All the torch's gas passes through this block. Datum: its underside on the torch's axis; x right, y rearward, z up, in mm.

- Hose nipples, 9.9 spigots, brazed in at (±16,-8), seated on z 29: fuel left, oxygen right.
- Below: an 8 mm cutting-oxygen tube on the axis and 6 mm preheat tubes at (±8,4), all brazed, mouths at z -15.
- A barrel, 27 bore, starts at z -5; an M3 screw holds it from the front at z -10.
- Two needle valves at z 8 point rearward, splayed 30 degrees outward: M8 × 1 stems, M10 × 1 glands with O-rings.
- The cutting valve stands on the axis: M12 × 1 bonnet with O-ring at z 24, rubber seat 11.1 across and 1.5 thick.

Oxygen 5.2 bar feeds the right needle and the cutting valve; propane 0.7 bar feeds the left needle. No leaks; safe with oxygen; 600 yearly.

Brass is safe with oxygen, brazes well and machines fast, so the block is milled from C360 bar. At 600 a year that beats a casting, whose pores could leak.

The body is 50 mm wide and 24 mm high. Its rear corners are cut square to the two needle axes, so each gland seats on a flat face. Two round bosses rise to z 29 for the nipples.

Short straight drillings make the passages. A 5 mm hole drops from each inlet, and a 3 mm cross drilling at z 8 takes gas to each needle's root. Oxygen also crosses at z 16. That hole misses the cutting valve's chamber by 1 mm or less, so a fourth drilling from the front joins them. All four mouths are counterbored 4.1 mm for brazed plugs.

The underside steps down to a 26.8 mm spigot inside the barrel. Its tube sockets are 6 mm deep and 0.1 mm over size, for the silver solder to run in.

The model, in build123d:

```python
"""Valve body."""

import math
from dataclasses import dataclass
from build123d import *

UP = (0, 0, 1)
DOWN = (0, 0, -1)
LEFT = (-1, 0, 0)
BACK = (0, 1, 0)
SIDES = (-1, 1)
HANGING = (Align.CENTER, Align.CENTER, Align.MAX)
COARSE = {2.5: 0.45, 3: 0.5, 4: 0.7, 5: 0.8, 6: 1, 8: 1.25}  # ISO 261 pitches
POINT = 0.3  # length of a 118 degree drill's point, in diameters


@dataclass(frozen=True)
class Holes:
    """Like holes: their mouths, the way they run, their size and their full depth."""
    at: list
    way: tuple
    d: float
    depth: float
    kind: str = "drilled"  # or flat, reamed, bored, tapped
    lead: float = 0  # chamfer at the mouth
    fine: float = 0  # pitch of a fine thread
    runout: float = 2  # pitches that the drill goes deeper than the tap
    lead_angle: float = 90  # of the chamfer's cone

    @property
    def lead_depth(self):
        return self.lead / math.tan(math.radians(self.lead_angle / 2))

    @property
    def pitch(self):
        return self.fine or COARSE[self.d]

    @property
    def pilot(self):
        """Diameter and depth of the drilled hole."""
        if self.kind == "tapped":
            return round(self.d - self.pitch + 0.01, 1), self.depth + self.runout * self.pitch
        if self.kind in ("reamed", "bored"):
            return round(self.d - 0.2, 1) if self.d <= 13 else round(self.d) - 0.5, self.depth + 1
        return self.d, self.depth


BARREL_D = 32
BARREL_WALL = 2.5
BARREL_Z = (-222, -5)
BARREL_SCREW_Z = -10
PLUG_IN_D = BARREL_D - 2 * BARREL_WALL - 0.2
BODY_W, BODY_H, BODY_BACK, BODY_EDGE_R, NECK_D, BODY_SPIGOT_Z = 50, 24, 21, 4, 30, -15
INLET_X, INLET_Y, INLET_R, INLET_Z, SOCKET_L = 16, -8, 9, 29, 6
TUBE_X = 8
TUBE_Y = 4
PREHEAT_TUBE_D = 6
CUTTING_TUBE_D = 8
BRAZE_GAP = 0.1
NEEDLE_SPLAY = 30
NEEDLE_ROOT = (6, -6, 8)
NEEDLE_SEAT = 7.5
NEEDLE_MOUTH = 26.5
NEEDLE_NUT = (NEEDLE_SEAT + 3.2, NEEDLE_MOUTH - 8)  # the thread that a needle runs in
NEEDLES = [(Vector(s * NEEDLE_ROOT[0], *NEEDLE_ROOT[1:]), Vector(BACK).rotate(Axis.Z, -s * NEEDLE_SPLAY)) for s in SIDES]  # fuel, oxygen
GALLERY_Z = 16
POPPET_SEAT_Z = 12
PLUG_L = 3
SOFT_SEAT = (11.1, 4, 1.5)  # the rubber washer that the poppet shuts on: outside, bore, thickness
CHAMBER_Z = POPPET_SEAT_Z - SOFT_SEAT[2]
RING_CORD, RING_RECESS = 1.5, 2  # O-rings, squeezed by a fifth
RING_LEAD = {"lead": 0.35, "lead_angle": 60}  # leads a ring into its recess
GLAND_NECK, BONNET_NECK = 8.6, 10.6  # each carries an O-ring in a recess of the valve body
GALLERIES = [  # mouth, way and length of each plugged cross drilling
    *[((s * BODY_W / 2, *NEEDLE_ROOT[1:]), (-s, 0, 0), BODY_W / 2 - NEEDLE_ROOT[0] + 1) for s in SIDES],
    ((BODY_W / 2, INLET_Y, GALLERY_Z), LEFT, BODY_W / 2 + 1), ((0, INLET_Y - INLET_R, GALLERY_Z), BACK, 13)]
BODY_TOP_HOLES = [
    Holes([(s * INLET_X, INLET_Y, INLET_Z) for s in SIDES], DOWN, 10, SOCKET_L, "flat"),
    Holes([(s * INLET_X, INLET_Y, INLET_Z) for s in SIDES], DOWN, 5, 23),
    Holes([(0, 0, BODY_H)], DOWN, 11, BODY_H - CHAMBER_Z, "flat"),
    Holes([(0, 0, BODY_H)], DOWN, BONNET_NECK + 1.6 * RING_CORD, RING_RECESS, "flat", **RING_LEAD),
    Holes([(0, 0, BODY_H - RING_RECESS)], DOWN, 12, 5.6, "tapped", fine=1),
    Holes([(0, 0, CHAMBER_Z)], DOWN, 4, 20.5)]
BODY_UNDER_HOLES = [
    Holes([(0, 0, BODY_SPIGOT_Z)], UP, CUTTING_TUBE_D + BRAZE_GAP, SOCKET_L, "flat"),
    Holes([(s * TUBE_X, TUBE_Y, BODY_SPIGOT_Z) for s in SIDES], UP, PREHEAT_TUBE_D + BRAZE_GAP, SOCKET_L, "flat"),
    Holes([(s * TUBE_X, TUBE_Y, BODY_SPIGOT_Z) for s in SIDES], UP, 3, NEEDLE_ROOT[2] - BODY_SPIGOT_Z)]
NEEDLE_HOLES = [[
    Holes([tuple(root + way * NEEDLE_MOUTH)], tuple(-way), GLAND_NECK + 1.6 * RING_CORD, RING_RECESS, "flat", **RING_LEAD),
    Holes([tuple(root + way * (NEEDLE_MOUTH - RING_RECESS))], tuple(-way), 10, 5.1, "tapped", fine=1, runout=0.8),
    Holes([tuple(root + way * NEEDLE_NUT[1])], tuple(-way), 8, NEEDLE_NUT[1] - NEEDLE_NUT[0], "tapped", fine=1),
    Holes([tuple(root + way * NEEDLE_MOUTH)], tuple(-way), 3, NEEDLE_MOUTH)] for root, way in NEEDLES]
BODY_JIG_HOLES = [
    *[Holes([at], way, d, depth) for at, way, length in GALLERIES for d, depth in ((4.1, PLUG_L), (3, length))],
    Holes([(0, -PLUG_IN_D / 2, BARREL_SCREW_Z)], BACK, 3, 6.7, "tapped")]


def aim(at, z, x=None):
    """The place whose z axis, and x axis if given, point those ways."""
    return Plane(origin=at, x_dir=x, z_dir=z).location


def outline(points, plane=Plane.XY):
    with BuildSketch(plane) as sketch:
        with BuildLine():
            Polyline(*points, close=True)
        make_face()
    return sketch.sketch


def drill(*groups):
    """Cuts these holes in the part that is being built. Threads are plain, at the major diameter."""
    for holes in groups:
        r, (pilot_d, pilot_depth) = holes.d / 2, holes.pilot
        point = 0 if holes.kind in ("flat", "bored") else POINT * pilot_d
        corners = [(0, 0), (r + holes.lead, 0), (r, holes.lead_depth), (r, holes.depth), (pilot_d / 2, holes.depth), (pilot_d / 2, pilot_depth), (0, pilot_depth + point)]
        cutter = revolve(outline(list(dict.fromkeys(corners)), Plane.XZ), Axis.Z, mode=Mode.PRIVATE)
        with Locations(*[aim(at, holes.way) for at in holes.at]):
            add(cutter, mode=Mode.SUBTRACT)


def both_ends(half):
    return half + [(-y, z) for y, z in reversed(half)]


def valve_body_outline():
    """Round at the two inlets, and cut off square to each needle valve."""
    root, way = NEEDLES[1]
    mouth = root + way * NEEDLE_MOUTH
    half = [(BODY_W / 2, INLET_Y - INLET_R), (BODY_W / 2, mouth.Y - (BODY_W / 2 - mouth.X) * way.X / way.Y), (mouth.X - (BODY_BACK - mouth.Y) * way.Y / way.X, BODY_BACK)]
    with BuildSketch() as sketch:
        add(outline(both_ends(half)))
        fillet(sketch.vertices().group_by(Axis.Y)[0], INLET_R)
    return sketch.sketch


def inlet_bosses():
    with BuildSketch() as sketch:
        with Locations(*[(s * INLET_X, INLET_Y) for s in SIDES]):
            Circle(INLET_R)
    return sketch.sketch


with BuildPart() as body:
    extrude(valve_body_outline(), BODY_H, dir=UP)
    extrude(inlet_bosses(), INLET_Z)
    with BuildSketch(Plane.XZ):
        RectangleRounded(BODY_W + 0.2, 2 * INLET_Z, BODY_EDGE_R, align=(Align.CENTER, Align.MIN))
    extrude(amount=BODY_W, both=True, mode=Mode.INTERSECT)
    Cylinder(NECK_D / 2, -BARREL_Z[1], align=HANGING)
    Cylinder(PLUG_IN_D / 2, -BODY_SPIGOT_Z, align=HANGING)
    drill(*BODY_TOP_HOLES, *BODY_UNDER_HOLES, *NEEDLE_HOLES[0], *NEEDLE_HOLES[1], *BODY_JIG_HOLES)

result = body.part
```
